This piece joins a small DC motor to its planetary gearhead and carries the front rotor bearing. Datum: the joint face toward the gearhead; positive toward the motor.
- Gearhead: 50 mm across, register 36.5 mm with its floor at -2, where the piece must bottom; a gasket fills the joint. Four M3 screws on a 42 mm circle at 0, 90, 180 and 270 degrees reach +5.5.
- Bearing: 19 mm outside, 0 to +6. A 10.2 mm pinion passes forward.
- Motor can: 50 outside, 46 bore, ends at +10; located at 180 degrees by a 2.5 mm dowel at +12.5.
- Two 120-degree magnets, 34 to 42 mm in diameter, stand on the piece at +17.5, centred at 45 and 225 degrees, and must not turn.
- Winding: 30.4 mm across, from +13.5. Air gap 0.5 mm.
- Two M3 tie bolts on a 38 mm circle at 135 and 315 degrees reach +11.
- Motor torque 0.34 Nm. 300 a year.

The 0.5 mm air gap depends on the bearing and the can sharing one axis. I turn the bearing seat and the can's spigot in one chucking, from aluminium 6061, which is ample for 0.34 Nm.

A 36.45 mm nose, 2 mm long, bottoms in the gearhead, so the gasket does not set the length. The 15 mm bore behind the bearing seat lets the pinion through and leaves a shoulder for the outer ring. Toward the motor, a 45.95 mm spigot enters the can and ends at +17.5 as the magnets' seat. Its 32 mm relief clears the winding by 0.8 mm all round.

Four holes in that end take 2.5 mm pins beside the magnets' edges, so the magnets cannot creep round. The tie bolts arrive blind from the far end of the motor, so their threads have 5 mm countersunk mouths. A radial hole at 180 degrees holds the can's dowel.

The part in CadQuery (millimetres):

```python
"""Motor flange. The magnets stand on the end of the can's spigot.

z runs toward the motor, and the brief's datum, the joint face, is at z = 70.5.
"""

import math
import cadquery as cq

PRESS = 0.02  # pins in reamed holes
PILOT_PLAY = 0.05
EDGE = 0.3
DRILL_POINT = 118
PITCH = {2: 0.4, 2.5: 0.45, 3: 0.5, 4: 0.7, 5: 0.8}
ROTOR_BEARING = (6, 19, 6)  # 626
BODY_D = 50
BAND_FRONT, BAND_BACK = 70.5, 80.5
CAN_BORE = 46
REGISTER_D, SPIGOT_L = 36.5, 2
CASE_SCREW = 3
CASE_SCREW_R = 21
TIE_BOLT = 3
TIE_R = 19
TIE_CLOCK = 135
TIE_MOUTH = 5
CASE_THREAD_L = 6.5
TIE_THREAD_L = 8.5
ROTOR_RIB_D, ROTOR_RELIEF_D, BAND_TAIL = 15, 32, 88
DOWEL_D, DOWEL_L, DOWEL_CLOCK, DOWEL_SUNK, DOWEL_ROOM = 2.5, 6, 180, 0.2, 0.5
FLANGE_DOWEL_Z = 83
MAGNET_PIN_HOLE_L = 4.5
MAGNET_PLAY = 0.1
BAND_NOSE = BAND_FRONT - SPIGOT_L
ROTOR_FRONT = BAND_FRONT + ROTOR_BEARING[2]
MAGNET_ARC = 120


def drill_depth(size, thread):
    return thread + 3 * PITCH[size]


def tap_drill(size, thread):
    """The tap drill's hole for a blind thread, pointing down from the origin."""
    core, deep = (size - PITCH[size]) / 2, drill_depth(size, thread)
    tip = core / math.tan(math.radians(DRILL_POINT / 2))
    return (
        cq.Workplane("XZ")
        .polyline([(0, 0), (core, 0), (core, -deep), (0, -deep - tip)])
        .close()
        .revolve(360, (0, 0, 0), (0, 1, 0))
        .val()
    )


def polar(r, angle):
    return r * math.cos(math.radians(angle)), r * math.sin(math.radians(angle))


def magnet_pin_places():
    """Beside both edges of each magnet, on the tie bolts' circle."""
    off = (180 - MAGNET_ARC) / 2 - math.degrees(math.asin((DOWEL_D / 2 + MAGNET_PLAY) / TIE_R))
    return [polar(TIE_R, TIE_CLOCK + half + way * off) for half in (0, 180) for way in (-1, 1)]


nose, spigot, seat = REGISTER_D - PILOT_PLAY, CAN_BORE - PILOT_PLAY, ROTOR_BEARING[1]

# half section, as (radius, z)
section = [
    (ROTOR_RIB_D / 2, BAND_NOSE),
    (nose / 2 - EDGE, BAND_NOSE),
    (nose / 2, BAND_NOSE + EDGE),
    (nose / 2, BAND_FRONT),
    (BODY_D / 2, BAND_FRONT),
    (BODY_D / 2, BAND_BACK),
    (spigot / 2, BAND_BACK),
    (spigot / 2, BAND_TAIL - EDGE),
    (spigot / 2 - EDGE, BAND_TAIL),
    (ROTOR_RELIEF_D / 2, BAND_TAIL),
    (ROTOR_RELIEF_D / 2, ROTOR_FRONT),
    (seat / 2 + EDGE, ROTOR_FRONT),
    (seat / 2, ROTOR_FRONT - EDGE),
    (seat / 2, BAND_FRONT),
    (ROTOR_RIB_D / 2, BAND_FRONT),
]
flange = cq.Workplane("XZ").polyline(section).close().revolve(360, (0, 0, 0), (0, 1, 0))

# case screws, from the joint face
front = cq.Workplane(cq.Plane((0, 0, BAND_FRONT), (1, 0, 0), (0, 0, -1)))
case_drill = tap_drill(CASE_SCREW, CASE_THREAD_L)
flange = (
    flange.copyWorkplane(front)
    .polarArray(CASE_SCREW_R, 0, 360, 4)
    .cutEach(lambda loc: case_drill.moved(loc), True)
    .polarArray(CASE_SCREW_R, 0, 360, 4)
    .hole(CASE_SCREW, CASE_THREAD_L)
)

# tie bolts and magnet pins, from the spigot's end
tail = cq.Workplane("XY", origin=(0, 0, BAND_TAIL))
tie_drill = tap_drill(TIE_BOLT, TIE_THREAD_L)
flange = (
    flange.copyWorkplane(tail)
    .polarArray(TIE_R, TIE_CLOCK, 360, 2)
    .cutEach(lambda loc: tie_drill.moved(loc), True)
    .polarArray(TIE_R, TIE_CLOCK, 360, 2)
    .cskHole(TIE_BOLT, TIE_MOUTH, 90, TIE_THREAD_L)
    .pushPoints(magnet_pin_places())
    .cskHole(DOWEL_D - PRESS, DOWEL_D + 2 * EDGE, 90, MAGNET_PIN_HOLE_L)
)

# radial dowel, from the outside
side = cq.Workplane(
    cq.Plane(
        (*polar(BODY_D / 2, DOWEL_CLOCK), FLANGE_DOWEL_Z),
        (0, 0, 1),
        (*polar(1, DOWEL_CLOCK), 0),
    )
)
flange = (
    flange.copyWorkplane(side)
    .pushPoints([(0, 0)])
    .hole(DOWEL_D - PRESS, DOWEL_SUNK + DOWEL_L + DOWEL_ROOM)
)

result = flange
```
